The robot's head is one cover over its top plate. It holds the touch screen, which standing and seated guests both use. Coordinates: x from the middle, y rearwards from the axle, z from the floor.

The body's upper edge, 375 wide at the front and 378 at the rear, runs from y -163 to 211. It climbs from z 924.5 at the front to 974.5 at y 150, then stays level. Supports wait at x ±60, y -100, z 916 (3 mm plate) and x ±105, y 135, z 959 (2 mm sheet), with 3.5 x 25 tapping screws from below.

The screen has a glass of 200 x 130 x 2, a module of 185 x 115 behind it, and a case 13 deep. Also to be housed: a 22 mm power button, four microphones in a row 20 apart, and two flat radio antennas inside. Nothing above z 1,100. A guest may push it sideways with 80 N. 2,000 a year.

Radio has to pass and knocks are certain, so the cover is PC-ABS, moulded with a 3 mm wall and parted at its lower edge. That edge follows the body's slope with a 0.5 mm gap, and the front and rear stand about 3 mm outside the body; the flanks do so by about 3 mm at the front, falling to 1 mm at the rear.

The screen's facet leans 12.5 degrees toward the guest, and the top ends at z 1,000. The glass lies 3.4 mm below the facet, so the rim takes the blows. It is taped to a ledge round an opening of 188 x 119, which passes the module.

Four bosses reach down to the supports and share the 80 N: 20 N each if the push is central, but about 40 N on each front boss if it comes at a front corner, and about 44 N on each rear boss if it comes at a rear corner. Held at both ends, such a boss, 38 mm tall, bends with 44 x 38 / 2 = 836 N mm. That is 30 MPa at its foot, 7 mm across with a 4.5 mm hole, and PC-ABS yields at about 50. Their holes are widened for the first 14 mm, so the long core pins stay stiff; a 25 mm screw still bites 8 mm or more. The power button has a 22.3 mm hole in the flat top at the rear, and the microphones have four 2 mm holes in the front facet.

CAD program (build123d, mm):

```python
"""Console."""

import math
from functools import cache
from build123d import *

CROWN = 0.06  # the share of an ellipse in the console's outline
WALL = 3
PLATE_Z, PLATE_T = 85, 5  # base plate
POST_L = 154
DECK_T = 3  # deck, floor plate and top plate
PLATE_TOP = PLATE_Z + PLATE_T
DECK_Z = PLATE_TOP + POST_L
DECK_TOP = DECK_Z + DECK_T
FLOOR_Z = DECK_TOP + POST_L
FLOOR_TOP = FLOOR_Z + DECK_T
ROOF_Z = 913
ROOF_TOP = ROOF_Z + DECK_T
HEIGHT = 1000
PILOT = 2.9
TAPPING_CLEAR = 3.9
BOSS_D = 7
BOSS_DRAFT = 0.6
PANEL_HOLE = 22.3
UP = (0, 0, 1)
RIGHT = (1, 0, 0)


def pair(*points):
    """Each point on the right, then its twin on the left."""
    return [(s * p[0], *p[1:]) for p in points for s in (1, -1)]


def polar(r, degrees, centre=(0, 0)):
    return (centre[0] + r * math.cos(math.radians(degrees)), centre[1] + r * math.sin(math.radians(degrees)))


def tan(degrees):
    return math.tan(math.radians(degrees))


RIM = [(-165, 925), (150, 975)]  # y and z of the console's lower edge, level behind the second point
RIM_SLOPE = (RIM[1][1] - RIM[0][1]) / (RIM[1][0] - RIM[0][0])
CONSOLE_PLAN, CONSOLE_BAND, FACET_SLOPE, FACET_BLEND, RIM_BLEND = (191, 166, 215, 9.5, 9), 6, 19, 25, 5
SCREEN_AT, SCREEN_TILT, SCREEN_SIZE, SCREEN_SUNK = (0, -4, 979), 12.5, (200, 130), 5.5
SCREEN_MODULE = (185, 115, 6)
MIC_Y, MIC_PITCH = -118, 20
POWER_AT = (0, 126)
CONSOLE_FRONT_SCREWS, CONSOLE_REAR_SCREWS = pair((60, -100)), pair((105, 135))
BAY_FLOOR = 450
BEARER_H = BAY_FLOOR - WALL - FLOOR_TOP


def at(point, way=UP):
    """A place whose z axis points that way."""
    return Location(Plane(Vector(*point), z_dir=way))


def level(z):
    return Plane.XY.offset(z)


def flank(x):
    """The plane at x on which y and z are drawn; it looks to the right."""
    return Plane.YZ.offset(x)


def outline(plane, corners, r=0):
    """A polygon on the plane. A third number at a corner, or r, rounds it."""
    with BuildSketch() as s:
        area = sum(a[0] * b[1] - a[1] * b[0] for a, b in zip(corners, [*corners[1:], corners[0]]))
        Polygon(*[c[:2] for c in (corners if area > 0 else corners[::-1])], align=None)
        for c in corners:
            if radius := (c[2] if len(c) > 2 else r):
                fillet(s.vertices().sort_by_distance((c[0], c[1], 0))[0], radius)
    return plane * s.sketch.face()


def window(plane, u0, u1, v0, v1, r=0):
    return outline(plane, [(u0, v0), (u1, v0), (u1, v1), (u0, v1)], r)


def bore(places, d, depth, mode=Mode.SUBTRACT):
    """Holes that run from each place against its z axis."""
    with Locations(*places):
        Cylinder(d / 2, depth, align=(Align.CENTER, Align.CENTER, Align.MAX), mode=mode)


def pierce(points, d, top, depth):
    bore([at((*p, top)) for p in points], d, depth)


def stud(places, d, height, draft=0, mode=Mode.ADD):
    """Round stubs that rise from each place along its z axis, and widen by the draft."""
    with Locations(*places):
        if draft:  # lofted from spline circles, which meet the lofted skins cleanly
            add(Solid.make_loft([Wire.make_circle(d / 2 + z * tan(draft), level(z)).transform_geometry(Matrix()) for z in (0, height)]), mode=mode)
        else:
            Cylinder(d / 2, height, align=(Align.CENTER, Align.CENTER, Align.MIN), mode=mode)


def pilot(seat, way, depth, free=0):
    """The cored hole of a screw boss. A tall boss is opened out for its first free mm, so that the core pin is stiff."""
    r, wide, lean = PILOT / 2, TAPPING_CLEAR / 2 + 0.3, tan(BOSS_DRAFT)
    mouth = [(wide, 0), (wide - free * lean, free - 0.5), (r, free)] if free else [(r, 0)]
    with BuildPart(mode=Mode.PRIVATE) as pin:
        turned([(0, 0), *mouth, (r - (depth - free) * lean, depth), (0, depth)])
    add(at(seat, way) * pin.part, mode=Mode.SUBTRACT)


def block(x0, x1, y0, y1, z0, z1, r=0, mode=Mode.ADD):
    extrude(window(level(z0), x0, x1, y0, y1, r), z1 - z0, mode=mode)


def turned(profile, axis=Axis.Z, mode=Mode.ADD):
    """Revolves a half section, drawn on XZ."""
    revolve(outline(Plane.XZ, profile), axis, mode=mode)


def reach(turn, half, front, rear, full_front, full_rear, crown=0):
    """How far a section lies from the axis at that bearing."""
    c, s = abs(math.cos(turn)), math.sin(turn)
    long, full = (front, full_front) if s < 0 else (rear, full_rear)
    far = lambda n: ((c / half) ** n + (abs(s) / long) ** n) ** (-1 / n)
    return (1 - crown) * far(full) + crown * far(2)


def on_skin(plan, turn, z):
    """The point of a skin at that bearing and height, and its outward normal."""
    point = lambda t, h: Vector(*polar(reach(t, *plan(h)), math.degrees(t)), h)
    return point(turn, z), (point(turn + 1e-3, z) - point(turn - 1e-3, z)).cross(point(turn, z + 2) - point(turn, z - 2)).normalized()


def ring(plan, z, depth=0):
    """The level section that lies depth under the skin; its points crowd toward the corners."""
    points = []
    for k in range(56):
        t = (21 + k) * math.pi / 28
        p, n = on_skin(plan, t + 0.1 * math.sin(4 * t), z)
        points.append(p - Vector(n.X, n.Y, 0) * (depth / (1 - n.Z ** 2)))
    return Face(Wire([Edge.make_spline(points, periodic=True, parameters=list(range(57)))]))


def skin_at(solid, point, way):
    """Where a line from the point, going that way, leaves the solid."""
    return max((p for p, _ in solid.find_intersection_points(Axis(point, way))), key=lambda p: p.dot(Vector(way)))


def rim_z(y):
    return min(RIM[0][1] + (y - RIM[0][0]) * RIM_SLOPE, RIM[1][1])


def under_rim(foot, gap):
    """Seen from the side: all from a level foot up to the console's lower edge."""
    return outline(flank(-260), [(-260, foot), (280, foot), (280, rim_z(280) - gap), (RIM[1][0], RIM[1][1] - gap), (-260, rim_z(-260) - gap)])


SCREEN_PLANE = Plane(SCREEN_AT, RIGHT, (0, -tan(SCREEN_TILT), 1))
FRONT_FACET = Plane((0, -CONSOLE_PLAN[1], RIM[0][1] + CONSOLE_BAND), RIGHT, (0, -tan(FACET_SLOPE + 3), 1))
SIDE_FACETS = [Plane((s * CONSOLE_PLAN[0], 0, rim_z(0) + CONSOLE_BAND), z_dir=(s * tan(FACET_SLOPE), -RIM_SLOPE, 1)) for s in (1, -1)]
FACETS = [SCREEN_PLANE, level(HEIGHT), FRONT_FACET, *SIDE_FACETS,
          *[Plane((s * CONSOLE_PLAN[0], 0, RIM[1][1] + CONSOLE_BAND), z_dir=(s * tan(FACET_SLOPE), 0, 1)) for s in (1, -1)],
          Plane((0, CONSOLE_PLAN[2], RIM[1][1] + CONSOLE_BAND), z_dir=(0, tan(FACET_SLOPE), 1))]
CONSOLE_SEATS = [(*s, ROOF_TOP) for s in CONSOLE_FRONT_SCREWS] + [(*s, ROOF_TOP + BEARER_H) for s in CONSOLE_REAR_SCREWS]


@cache
def console_form(depth):
    plan = lambda z: (*CONSOLE_PLAN, CROWN)
    wide, long = (v / 2 + 0.6 + 0.8 * depth for v in SCREEN_SIZE)
    with BuildPart() as p:
        block(-200, 200, -180, 230, 890, HEIGHT + 10)
        for facet in FACETS:
            split(bisect_by=facet.offset(-depth), keep=Keep.BOTTOM)
        fillet([e for e in p.edges() if abs(e.center().X) < 199 and -179 < e.center().Y < 229 and e.center().Z > 900], FACET_BLEND - depth)
        loft([ring(plan, z, depth + (z - RIM[0][1]) * tan(1)) for z in (900, HEIGHT + 10)], ruled=True, mode=Mode.INTERSECT)
        band = p.faces().filter_by(GeomType.BSPLINE).sort_by(SortBy.AREA)[-1]
        fillet([e for e in band.edges() if min(v.Z for v in e.vertices()) > 901], RIM_BLEND - depth)
        extrude(window(SCREEN_PLANE.offset(-SCREEN_SUNK - depth), -wide, wide, -long, long, 4 + depth), 14, taper=-16, mode=Mode.SUBTRACT)
    return p.part


@cache
def make_console():
    with BuildPart() as room:
        add(console_form(WALL))
        stud([at(s) for s in CONSOLE_SEATS], BOSS_D, 50, BOSS_DRAFT, Mode.SUBTRACT)
    with BuildPart() as p:
        add(console_form(0))
        extrude(under_rim(880, 0), 520, mode=Mode.SUBTRACT)
        with BuildPart():
            stud([at(s) for s in CONSOLE_SEATS[:2]], BOSS_D + 2, 30)
            stud([at(s) for s in CONSOLE_SEATS[2:]], BOSS_D + 2, 20)
        add(room.part, mode=Mode.SUBTRACT)
        for s in CONSOLE_SEATS:
            pilot(s, UP, skin_at(console_form(WALL), s, UP).Z - s[2], 14)
        wide, long = SCREEN_MODULE[0] / 2 + 1.5, SCREEN_MODULE[1] / 2 + 2
        extrude(window(SCREEN_PLANE.offset(-14), -wide, wide, -long - 1.5, long - 1.5, 3), 14, dir=UP, mode=Mode.SUBTRACT)
        pierce([POWER_AT], PANEL_HOLE, HEIGHT + 1, 6)
        pierce([((k - 1.5) * MIC_PITCH, MIC_Y) for k in range(4)], 2, 960, 20)
    return p.part


result = make_console()
```
